Strain relief for the single cable of an SFP+ plug, 400,000 a year. Datum: the cable's axis; y from the plug's tip, z toward the latch side. Sizes in mm.
- Cable: 4.2 in diameter, bend radius at least 21, tugged with 90 N. The tug must end in the housing.
- Housing: two halves close on a groove 8.4 wide, y 49.45 to 51.85, z −4.05 to 2.8. Behind it a round passage, 5.5 in diameter, runs to the rear face at y 57. Release springs lie above the groove.
- Copper tape ends at y 49.3.
- Pull tab: its yoke comes down to z 2.8 between y 57.6 and 66.7. Its arms pass 9 apart, and its pad starts at y 85.
- The cabinet door is at y 127, and the cable must turn aside before it.
- 0 to 70 °C; V-0.

Moulding TPU over the jacket gives a grip along the whole boot, and a flange passes the load on to the housing. The flange is 8 mm wide, 6.75 high and 2.2 long, cut short on the latch side to stay under the springs. It bears on about 29 mm², or 3 MPa at 90 N. The neck behind it has 9.9 mm² of TPU, which would see 9 MPa if the cable itself carried nothing.

Outside, the body tapers from 8 mm to 5.9 mm at y 82. Seven rows of slots, 0.9 mm wide and 2.3 mm apart, cut it down to the jacket. Each row leaves two webs 1.8 mm wide, turned by 90° from one row to the next, so that the boot bends in both directions. After it the cable turns within 21 + 2.1 mm, which is y 105.

A flat at z 2.7 passes under the tab's yoke through its full travel.

The model, in OpenSCAD:

```openscad
// SFP boot.

$fn = 96;

EDGE = 0.3;
S_STROKE = 2.5;
CABLE_D = 4.2;
S_H = 8.55;
S_END = 57;
S_JACKET_Y = 43.5;
S_FLANGE = [49.6, 51.8];
S_NECK = 5.5;
S_BOOT = 8;
S_BOOT_TIP = 5.9;
S_BOOT_FLAT = 2.7;
S_TAPER_Y = 62;
S_BOOT_END = 82;
S_SLOTS = 7;
S_SLOT_Y = 62.6;
S_SLOT_W = 0.9;
S_SLOT_PITCH = 2.3;
S_SLOT_WEB = 1.8;
S_TAB_AT = [0, 57.6, S_H];
S_YOKE_L = 6.6;

module cable_end() {
    end = S_BOOT_END + 0.5;
    translate([0, end, 0])
        rotate([90, 0, 0])
            cylinder(d = CABLE_D, h = end - S_JACKET_Y);
}

module boot() {
    shoulder = S_END + 0.1;
    taper = atan((S_BOOT - S_BOOT_TIP) / 2 / (S_BOOT_END - S_TAPER_Y));
    // Centre of the rounding at the tip
    tip_r = S_BOOT_TIP / 2 + EDGE * tan(taper) - EDGE / cos(taper);
    tip_y = S_BOOT_END - EDGE;
    steps = 24;

    rotate([-90, 0, 0])
        rotate_extrude()
            polygon(concat(
                [[0, S_FLANGE[0]], [S_NECK / 2, S_FLANGE[0]], [S_NECK / 2, shoulder],
                 [S_BOOT / 2, shoulder], [S_BOOT / 2, S_TAPER_Y]],
                [for (i = [0:steps])
                    let (a = taper + (90 - taper) * i / steps)
                    [tip_r + EDGE * cos(a), tip_y + EDGE * sin(a)]],
                [[0, S_BOOT_END]]
            ));
}

module flange() {
    translate([0, S_FLANGE[1], (S_NECK - S_BOOT) / 4])
        rotate([90, 0, 0])
            linear_extrude(S_FLANGE[1] - S_FLANGE[0])
                offset(r = 1) offset(delta = -1)
                    square([S_BOOT, (S_NECK + S_BOOT) / 2], center = true);  // cut short under the springs
}

// Flat under the tab's yoke; slots above and below, and at the sides between them
module flat() {
    end = S_TAB_AT[1] + S_YOKE_L + S_STROKE;
    rotate([90, 0, 90])
        linear_extrude(2 * S_BOOT, center = true)
            polygon([[S_END, S_BOOT_FLAT], [end, S_BOOT_FLAT],
                     [end + 4, S_BOOT / 2 + 0.2], [S_END, S_BOOT / 2 + 0.2]]);
}

module slots() {
    for (side = [0, 1])
        mirror([side, 0, 0])
            translate([S_SLOT_WEB / 2, -S_SLOT_W / 2, -S_BOOT])
                cube([S_BOOT - S_SLOT_WEB / 2, S_SLOT_W, 2 * S_BOOT]);
}

difference() {
    union() {
        boot();
        flange();
    }
    flat();
    for (n = [0:S_SLOTS - 1])
        translate([0, S_SLOT_Y + n * S_SLOT_PITCH, 0])
            rotate([0, 90 * (n + 1), 0])
                slots();
    cable_end();
}
```
